- Covers the cured resin on top of a small sensor housing and offers a flat face for marking.
- Datum: centre of the housing's top face.
- The housing is 26 × 16 mm at its foot, with R1.5 corners. Two opposite corners are cut out by 6.5 × 6 mm for screws, which must stay reachable. Seen from above with the long sides level, they are the lower right and the upper left.
- At the top, its sides have leaned in by 0.11 mm and the edge is rounded by 0.3 mm. Resin is level with the rim and starts 1.2 mm in from the foot's outline.
- Damp surroundings, pipe at up to 70 °C, no load except wiping.
- Needed: 5,000 a year.

Film sticks only where it lies flat. The lean and the rounded edge take 0.41 mm from the housing's outline, and a label laid by hand strays by some 0.3 mm. An inset of 0.5 mm would keep its edge on the flat rim by only 0.09 mm, so an edge could hang about 0.2 mm over the rounding and lift when wiped. The label is therefore set in by 0.8 mm all round. That makes it 24.4 × 14.4 mm and leaves 0.39 mm to the rounding and 0.4 mm to the resin, both more than it strays.

It follows the two cut-outs, so the screws can be undone with the label in place. Corners have a 1 mm radius, since sharp ones lift first.

The material is self-adhesive PET, 0.2 mm thick, which stands damp and 70 °C. It is cut on a steel-rule die, which makes the outline with its notches in one stroke.

The model, in FreeCAD:

```python
"""Label."""

import FreeCAD as App
import Part
from FreeCAD import Vector

BOX_L = 26
BOX_W = 16
BAY_L = 6.5
BAY_W = 6
LABEL_T, LABEL_INSET, LABEL_R = 0.2, 0.8, 1  # plain film over resin and rim


def box_corners(inset):
    """The housing's outline round its two screw bays."""
    x, y, bay_x, bay_y = BOX_L / 2 - inset, BOX_W / 2 - inset, BOX_L / 2 - BAY_L - inset, BOX_W / 2 - BAY_W - inset
    half = [(bay_x, -y), (bay_x, -bay_y), (x, -bay_y), (x, y)]
    return half + [(-u, -v) for u, v in half]


corners = [Vector(x, y, 0) for x, y in box_corners(LABEL_INSET)]
outline = Part.makePolygon(corners + corners[:1])
label = Part.Face(outline).extrude(Vector(0, 0, LABEL_T))
upright = [e for e in label.Edges if e.BoundBox.ZLength > LABEL_T / 2]
label = label.makeFillet(LABEL_R, upright)

result = label
Part.show(result)
```
